- Closes the top of the hood on a robot's outer arm, over three motors and two belts.
- The hood is an upright wall of thin 5052 aluminium. Inside, it is two half circles of 64 mm radius, 400 mm apart, joined by straight sides.
- Datum: the half circle's centre at the elbow, level with the hood's upper edge. All the following lie on the centre line.
- At 80 mm: a conduit fitting with an M32 thread and a lock nut. It pulls with up to 50 N.
- At 355 mm: four vacuum tubes pass through a push-in grommet for a 13 mm hole. Above the hood they arch over and run down inside the hollow shaft at 400 mm.
- At 400 mm: a 20 mm shaft turns and slides. A 25 mm ring at its top travels from 205 mm above the datum to 95 mm below.
- The tallest motors end 8.5 mm below the datum.
- The arm swings fast, so every gram counts. The hall is dry. 12 a year.

This lid rides far out on a fast arm, so it is aluminium sheet of 1.5 mm, in the same alloy as the hood, to which it is welded. It lies inside the wall and flush with its edge. That leaves 7 mm over the motors.

The outline follows the hood's inside, 528 mm long and 128 mm wide, so the lid also keeps the thin wall in shape. A laser cuts outline and holes from one program.

The shaft decides the hole at its end. A hole to suit 20 mm would stop the ring on its way down, so I make it 32 mm and line it with a plastic edging 2 mm thick, glued on after welding, which leaves 1.5 mm round the ring. Dust can enter round the bare shaft; I accept that in a dry hall. The conduit's hole is 32.5 mm, so its thread drops through and the nut clamps the sheet. The grommet gets its 13 mm hole, which keeps the vacuum tubes off the cut edge there.

The shaft's hole needs both the room and the edging. A welded hood of thin sheet can easily be 1 mm out, and in a hole of 26 mm, with only 0.5 mm round it, the ring would then strike the lid on its way down. Low in the stroke, the shaft's top is over 80 mm under the lid, and the tubes that follow it would rub on a bare edge; here they lie against the plastic.

CAD program (build123d, mm):

```python
"""Hood top. The origin lies 200 mm below the brief's datum; x runs along the centre line toward the shaft, and z up."""

from math import acos, cos, degrees, dist, radians, sin
from build123d import *

def rise(start, size):
    return tuple(sorted((start, start + size)))


def polar(r, angle, centre=(0, 0)):
    return centre[0] + r * cos(radians(angle)), centre[1] + r * sin(radians(angle))


def facing(point, way):
    return Plane(point, z_dir=way).location


X, Y, Z = Vector(1, 0, 0), Vector(0, 1, 0), Vector(0, 0, 1)
PANEL_T = 1.52
BUSH_HOLE = 13
LINK_2 = 400
LINK_2_R = 64
HOOD_Z = (4, 200)
CONDUIT_X = 80
CONDUIT_THREAD = 32
WAYS = {"x": X, "y": Y, "z": Z}
CUT = Mode.SUBTRACT
ADD = Mode.ADD


def outline(corners):
    """A sketch through corners (u, v) or (u, v, radius)."""
    with BuildSketch(mode=Mode.PRIVATE) as sketch:
        Polygon(*[c[:2] for c in corners], align=None)
        for r in {c[2] for c in corners if len(c) > 2 and c[2]}:
            rounded = [c[:2] for c in corners if len(c) > 2 and c[2] == r]
            fillet([v for v in sketch.vertices() if any(dist((v.X, v.Y), c) < 1e-6 for c in rounded)], r)
    return sketch.sketch


def wrap(r0, r1, apart):
    """A sketch round two circles on the x axis: a link, or the path of a belt."""
    angle = degrees(acos((r0 - r1) / apart))
    with BuildSketch(mode=Mode.PRIVATE) as sketch:
        with BuildLine():
            near = ThreePointArc(polar(r0, angle), (-r0, 0), polar(r0, -angle))
            far = ThreePointArc(polar(r1, -angle, (apart, 0)), (apart + r1, 0), polar(r1, angle, (apart, 0)))
            Line(near @ 1, far @ 0)
            Line(far @ 1, near @ 0)
        make_face()
    return sketch.sketch


def slab(shape, axis, reach, mode=ADD):
    """Extrudes corners or a sketch, drawn on the other two axes, along this axis."""
    low, high = sorted(reach)
    plane = {"x": Plane.YZ.offset(low), "y": Plane.XZ.offset(-low), "z": Plane.XY.offset(low)}[axis]
    extrude(plane * (outline(shape) if isinstance(shape, list) else shape), high - low, dir=WAYS[axis], mode=mode)


def rods(d, spots, way, length, mode=ADD):
    with Locations(*[facing(spot, way) for spot in spots]):
        Cylinder(d / 2, length, align=(Align.CENTER, Align.CENTER, Align.MIN), mode=mode)


def disc(d, z, at=(0, 0), mode=ADD):
    rods(d, [(*at, min(z))], Z, max(z) - min(z), mode)


z = rise(HOOD_Z[1], -PANEL_T)
with BuildPart() as part:
    slab(wrap(LINK_2_R, LINK_2_R, LINK_2), "z", z)
    # The shaft's hole takes a plastic edging 2 thick, which leaves 1.5 round the shaft's ring of 25
    for x, d in ((CONDUIT_X, CONDUIT_THREAD + 0.5), (LINK_2 - 45, BUSH_HOLE), (LINK_2, 32)):
        disc(d, z, (x, 0), CUT)

result = part.part
```
